- Job: hold the bearings in a moulded nylon track roller, on a fixed axle.
- Datum: z = 0 lies 1 mm short of the wheel's inner face, which is at z = 1 mm; z runs outward.
- Bearings: two sealed 6004, 42 mm outside, at z = 8 to 20 and 29 to 41 mm. Outer rings are pressed in.
- A pressed-in dust shield, 42 mm in diameter, fills z = 4 to 7.5 mm.
- A fixed cap, 41 mm in diameter, enters the outer end from z = 42 mm and must not rub.
- The nylon is moulded round this part. The wheel's hub is 52 mm outside and needs at least 2 mm of plastic.
- Load: 1.5 kN radial and 1.1 kN sideways, at about 440 rpm.
- Mud and water.
- 10,200 a year: 34 per vehicle.

Nylon creeps, so it would lose its grip on a pressed-in bearing. A steel sleeve keeps the fit. At 10,200 a year it is turned from tube, which leaves little to cut away.

The sleeve is 46 mm outside and 40 mm long, from z = 4 to 44 mm. That leaves 2 mm of steel round the bearings and 3 mm of nylon outside. A knurl keys it into the moulding against turning and sideways load.

Between the 41.98 mm seats stands a rib of 38 mm bore, 9 mm wide. Both bearings are pressed against it, so it sets their distance and takes the side load. The inner seat runs on for the shield. The outer one runs on round the cap, with a gap of about 0.5 mm that keeps coarse dirt out.

The seats are masked when the sleeve is zinc plated.

The model, in build123d:

```python
"""Roller sleeve."""

from functools import cache
from build123d import *

BEARING_Z = (8, 29)
BALL_BEARING = {6004: (20, 27, 42, 12), 6006: (30, 38.2, 55, 13)}


def half_section(points):
    """Half the section of a round piece, from (diameter, z) points."""
    with BuildSketch(Plane.XZ) as section:
        Polygon(*[(d / 2, z) for d, z in points], align=None)
    return section.sketch


SLEEVE_D = 46
SLEEVE_Z = (4, 44)
WHEEL_SEAT = 41.98
SLEEVE_STEP = (BEARING_Z[0] + BALL_BEARING[6004][3], BEARING_Z[1])
SLEEVE_IN = [(42.8, SLEEVE_Z[0]), (WHEEL_SEAT, SLEEVE_Z[0] + 0.7), (WHEEL_SEAT, SLEEVE_STEP[0]), (38, SLEEVE_STEP[0]),
             (38, SLEEVE_STEP[1]), (WHEEL_SEAT, SLEEVE_STEP[1]), (WHEEL_SEAT, SLEEVE_Z[1] - 0.7), (42.8, SLEEVE_Z[1])]


@cache
def make_roller_sleeve():
    """Knurled and moulded into the wheel; N7 seats for two sealed 6004 bearings. The knurl isn't drawn."""
    with BuildPart() as sleeve:
        revolve(half_section([*[(SLEEVE_D, z) for z in SLEEVE_Z], *SLEEVE_IN[::-1]]), Axis.Z)
    return sleeve.part


result = make_roller_sleeve()
```
